A small robot arm hangs from a ceiling on one ball bearing, 42 mm outside and 7 mm high, and this part holds the bearing's outer ring down on the arm's turret, which turns. The inner ring, 34.2 mm outside, stands still; a fixed disc of 33.5 mm lies on top of it, level with this part, and a fixed bracket begins 7 mm above the bearing. The turret's plate lies below and has three M2 clearance holes on a radius of 23.2 mm, 120 degrees apart. All the hanging weight, about 8 N, passes through this part, with a tilting moment of up to 1.5 N m. It works indoors, and ten are needed a year.

The part must press on the outer ring alone and leave the still disc free. A flat ring does both. Its 36 mm bore clears the disc by 1.25 mm all round and still covers a 3 mm band of the bearing.

The screws have to pass outside the bearing, so three lobes of 7 mm diameter stand out from the 46 mm ring and leave 2.4 mm of metal round each 2.2 mm hole. Tilt loads one screw with about 1500 / (1.5 x 23.2) = 43 N, and the weight adds 3 N. That force acts 2.2 mm outside the bearing's edge. Over a 7 mm width of 2 mm sheet it bends the lobe with about 22 MPa. Tightening bends it more, as nothing props the lobe under its screw: 0.1 N m pulls with about 100 / (0.2 x 2) = 250 N, which makes 118 MPa. Together that is at most 140 MPa, and 5052-H32 aluminium yields at about 190 MPa. The lobes hold, but the screws must be tightened to 0.1 N m and no further.

Everything lies in one plane, so the ring is laser-cut and tumbled, with no further machining.

The model, in OpenSCAD:

```openscad
// Clamp ring.

$fn = 96;

sheet = 2;  // the ring's thickness
clear_m2 = 2.2;
clamp_bore = 36;
clamp_d = 46;
clamp_lobe = 3.5;
clamp_r = 23.2;
clamp_screws = [for (a = [60, 180, 300]) clamp_r * [cos(a), sin(a)]];

module holes(d, centres) {
    for (c = centres)
        translate(c)
            circle(d = d);
}

module ring() {
    linear_extrude(sheet)
        difference() {
            union() {
                circle(d = clamp_d, $fn = 192);
                holes(2 * clamp_lobe, clamp_screws);
            }
            circle(d = clamp_bore, $fn = 192);
            holes(clear_m2, clamp_screws);
        }
}

ring();
```
